- Offers air and power for the gripper at a palletizing robot's wrist.
- Datum: midway between two M8 threads, 40 mm apart fore and aft, on an upright pad at the side of the wrist.
- The wrist's round body reaches 64 mm forward of the datum. The connections must face forward, clear of it.
- To carry: two M14 bulkhead unions for 6 mm hose, with 17 mm hexagons, and one M16 socket with a 19 mm nut. Their tails reach 22 mm back.
- The supply lines arrive from the rear, about 80 mm above the datum, and need tying there.
- Plugs are pulled by hand; the wrist accelerates hard all day.
- Dust and damp cleaning.
- 1,000 a year.

The pad is upright and faces sideways, while the connections must face forward. One bend turns the corner, so the bracket is laser-cut from 3 mm DC01, bent once and zinc-plated.

The side plate runs 125 mm forward of the datum, 61 mm beyond the wrist's body. That leaves room for the 22 mm tails and the bend of the hoses behind them. It rises 190 mm, and its upper rear corner is cut off.

The front flange is 70 mm wide. Its holes stand in one upright row: the unions at heights 60 and 95, 14.5 mm across, and the socket at 130, 16.5 mm across. At 35 mm spacing a spanner fits round each nut. Two 6 mm holes at heights 74 and 90 take a cable tie, so a pull on the lines does not reach the fittings. Two 9 mm holes pass the M8 screws.

The model, in CadQuery:

```python
"""Supply bracket. Its origin is opposite the datum, on the plate's outer face, 3 mm off the pad.
X points to the rear, Y upward and Z toward the wrist."""

import math
import cadquery as cq


def polar(radius, angle, centre=(0, 0)):
    return (centre[0] + radius * math.cos(math.radians(angle)), centre[1] + radius * math.sin(math.radians(angle)))


CLEARANCE = {3: 3.4, 5: 5.5, 6: 6.6, 8: 9, 10: 11, 12: 13.5, 16: 17.5, 24: 26}

BRACKET_HOLES = ((-20, 0), (20, 0))


def bend_radius(thick):
    return thick if thick < 6 else 1.5 * thick


SUPPLY_THICK, SUPPLY_X, SUPPLY_Y = 3, (-125, 35), (-18, 190)
SUPPLY_CORNER = ((-77, SUPPLY_Y[1]), (SUPPLY_X[1], 100), (SUPPLY_X[1], SUPPLY_Y[1]))
SUPPLY_FLANGE, SUPPLY_UNIONS, SUPPLY_SOCKET = 70, ((40, 60), (40, 95)), (40, 130)
SUPPLY_FRONT = cq.Plane(origin=(SUPPLY_X[0], 0, 0), xDir=(0, 0, 1), normal=(-1, 0, 0))
UNION = 14
GRIPPER_SOCKET = 16
SUPPLY_HOLES = [(SUPPLY_UNIONS, UNION + 0.5), ((SUPPLY_SOCKET,), GRIPPER_SOCKET + 0.5)]
SUPPLY_TIE, TIE_HOLE = (18, 82), 6
TIE_HOLES = tuple(polar(8, angle, SUPPLY_TIE) for angle in (90, 270))

(front, back), thick = SUPPLY_X, SUPPLY_THICK
bend = bend_radius(thick) + thick  # outside radius

bracket = (
    cq.Workplane("XZ", origin=(0, SUPPLY_Y[1], 0))
    .moveTo(front, SUPPLY_FLANGE)
    .lineTo(front, bend)
    .tangentArcPoint((front + bend, 0), relative=False)
    .lineTo(back, 0)
    .lineTo(back, thick)
    .lineTo(front + bend, thick)
    .tangentArcPoint((front + thick, bend), relative=False)
    .lineTo(front + thick, SUPPLY_FLANGE)
    .close()
    .extrude(SUPPLY_Y[1] - SUPPLY_Y[0])
)
bracket = bracket.cut(cq.Workplane("XY").polyline(SUPPLY_CORNER).close().extrude(thick))

for points, d in ((BRACKET_HOLES, CLEARANCE[8]), (TIE_HOLES, TIE_HOLE)):
    bracket = bracket.cut(cq.Workplane("XY").pushPoints(points).circle(d / 2).extrude(thick))
for points, d in SUPPLY_HOLES:
    bracket = bracket.cut(cq.Workplane(SUPPLY_FRONT).pushPoints(points).circle(d / 2).extrude(-thick))

result = bracket
```
